When a router's gantry homes, each side needs something for its inductive switch to see and for the gantry to stop against. The part sits on the rear face of a 9.53 mm thick corner plate. Measured outward from the side beam's face, and up or down from the ball screw's height, the plate has 5.5 mm holes 34.5 mm out at ±10 and ±30 mm, and ends 40 mm out. The gantry's side plate arrives edge on, 28 to 37.5 mm out, and can push with 850 N. The switch is 12 mm across, with its axis 53.5 mm out at the screw's height. It must end up 2 mm from the part's face. Dust and the odd drip of coolant; 80 a year.

The job is a hard stop and a flat target in one. Mild steel 6.35 mm thick gives an M5 x 16 about 5.5 mm of thread after the plate and a washer, more than the screw's diameter, and its face doesn't dent.

The tab runs from 29 to 60 mm outward and is 30 mm high. The side plate meets it over 8.5 x 30 mm less the two screw holes, so 850 N presses with about 4 MPa. The corner plate backs that whole area, so the push doesn't bend the tab. Only the outer 20 mm stands free, and it carries nothing but the switch's field.

The switch's face ends 59.5 mm out, just inside the tab. The outer corners can be rounded to 10 mm and still cover it.

Two holes are tapped at ±10 mm. The blank is laser-cut, then tapped and powder coated against rust, with plugs in the threads, which the powder would otherwise clog.

The model, in CadQuery:

```python
"""Switch tab."""

import cadquery as cq

TAB_SCREW, TAB_PITCH, TAB_FROM, TAB_TO, TAB_H, TAB_T, TAB_HEEL, TAB_NOSE = 34.5, 20, 29, 60, 30, 6.35, 2, 10
TAP5 = 5

result = (
    cq.Workplane("XY")
    .box(TAB_TO - TAB_FROM, TAB_H, TAB_T, centered=(False, True, False))
    .translate((TAB_FROM, 0, 0))
    .edges("|Z and <X")
    .fillet(TAB_HEEL)
    .edges("|Z and >X")
    .fillet(TAB_NOSE)
    .cut(
        cq.Workplane("XY")
        .pushPoints([(TAB_SCREW, k * TAB_PITCH / 2) for k in (-1, 1)])
        .circle(TAP5 / 2)
        .extrude(TAB_T)
    )
)
```
